- Purpose: closes the end of a wheeled conveyor's base between two legs. Each conveyor has one at both ends, and one of the two also carries the belt's inverter.
- Legs: 40 × 40 mm slotted profile, outer faces 640 mm apart. Slot centres are 20 and 620 mm from the left outer face. M6 nuts can sit at any height in the slots.
- Free height on the legs: 120 to 600 mm above the floor.
- Inverter: 0.7 kg, on the outside, centred 535 mm across and 402 mm up, with two M4 screws 116 mm apart vertically.
- Earth screw M4 at 440 mm across and 440 mm up.
- The inverter's cables come in over the top edge.
- Both ends should use the same piece.
- 60 a year, in a dusty hall.

This is a cover with 0.7 kg hung on it, so a flat 2 mm DC01 sheet is enough. It is laser-cut to 640 × 330 mm and needs no bending.

The width matches the legs' outer faces. It stands from 140 to 470 mm above the floor: high enough to back the whole inverter, whose upper screw lies at 460, and low enough to leave room for the cables above. Those cables can come to lie on the top edge, which the laser leaves sharp, and a shaking conveyor would chafe their insulation through. So this edge is rounded to at least 0.5 mm on both faces, along its whole length, before the nuts are pressed in.

Four 6.6 mm holes line up with the leg slots, 23 and 24 mm from the lower and upper edges.

Two millimetres will not hold an M4 thread, so the inverter and earth positions are 5.4 mm holes for clinch nuts. The upper one has its centre 10 mm from the edge.

Using one piece at both ends leaves three small open holes in the panel without an inverter. I accept that in exchange for a single part to cut and stock.

The model, in FreeCAD:

```python
"""Base end panel, seen from outside: X = 600 is the left leg's outer face, Y the height above the floor, and +Z points outward."""

import FreeCAD as App
import Part
from FreeCAD import Vector

CLEAR = {3: 3.4, 4: 4.5, 5: 5.5, 6: 6.6, 8: 9, 10: 11, 12: 13.5, 16: 17.5, 20: 22}
SHEET = 2  # thickness of the panel
GRID = 40
CLINCH_HOLE = 5.4
NEAR_BELT = dict(name="near", head=1095, way=1, side=600, z=732, rail=1295, gap=560, lanes=1, slope=32.5)
BASE_PANEL, PANEL_HOLES = (140, 470), (163, 446)
INVERTER_AT, INVERTER = (1135, 402), (90, 100, 52)
PANEL_EARTH = (1040, 440)


def bore(shape, diameter, start, end, at):
    return shape.cut([Part.makeCylinder(diameter / 2, end - start, Vector(x, y, start)) for x, y in at])


def across(belt):
    return belt["lanes"] * (belt["gap"] + 2 * GRID)


def ears(size, centre=(0, 0)):
    return [(centre[0], centre[1] + d * (size[1] / 2 + 8)) for d in (-1, 1)]


side, width = NEAR_BELT["side"], across(NEAR_BELT)
bottom, top = BASE_PANEL
panel = Part.makeBox(width, top - bottom, SHEET, Vector(side, bottom, 0))
top_edges = [e for e in panel.Edges if abs(e.CenterOfMass.y - top) < 0.01 and abs(e.Length - width) < 0.01]
panel = panel.makeFillet(0.5, top_edges)  # the inverter's cables can lie on the top edge
panel = bore(panel, CLEAR[6], 0, SHEET, [(y, z) for y in (side + GRID / 2, side + width - GRID / 2) for z in PANEL_HOLES])
panel = bore(panel, CLINCH_HOLE, 0, SHEET, ears(INVERTER, INVERTER_AT) + [PANEL_EARTH])

result = panel
Part.show(result)
```
